A mining rig's outrigger slides out of a fixed steel sleeve. This part strengthens the sleeve's mouth.

Datum: the sleeve's axis and the plane of its mouth.
- The sleeve is a box 200 wide and 280 high outside, with walls of 15 mm.
- The outrigger enters through the mouth with its sliding blocks fitted; they measure 169 × 249 mm over all.
- A second sleeve lies against this one, 200 mm from axis to axis. The plate that closes its end is 200 wide, 380 high and 19 mm thick, begins in the mouth's plane, and is to be joined to this part edge to edge.
- With the outrigger out, a block 120 mm across presses on the middle of the top wall, 70 mm inside the mouth, with up to 450 kN.
- 60 mm are free ahead of the mouth.
- Wet, gritty surroundings; 80 a year.

The top wall wants to bulge close to its free edge, so the mouth needs a stiff frame that still lets the blocks through. I cut a flat ring from 19 mm S355 plate and weld it to the end of the sleeve.

The opening is 170.5 × 250.5 mm, which leaves 0.75 mm on each side of the blocks. The outside is 200 × 380, so its edge meets the neighbour's end plate over the full height and at equal thickness. Above and below the opening this leaves strips 65 mm deep. Standing on edge, such a strip is (65 / 15)³, or about 80 times, as stiff as an equal width of the 15 mm wall.

The ring stands 50 mm past the sleeve at top and bottom, which gives a ledge for a fillet weld. At the sides it is flush, as the next sleeve leaves no room. One cut outline does it all, with no machining.

CAD program (OpenSCAD, mm):

```openscad
// Sleeve collar.

$fn = 96;

T19 = 19.05;
SLEEVE = [200, 280, 15];
eps = 0.01;

// A centred rectangle with rounded corners.
module oblong(w, h, r) {
    offset(r = r)
        square([w - 2 * r, h - 2 * r], center = true);
}

difference() {
    linear_extrude(T19)
        oblong(SLEEVE[0], SLEEVE[1] + 100, 12);

    translate([0, 0, -eps])
        linear_extrude(T19 + 2 * eps)
            oblong(SLEEVE[0] - 2 * SLEEVE[2] + 0.5, SLEEVE[1] - 2 * SLEEVE[2] + 0.5, 10);
}
```
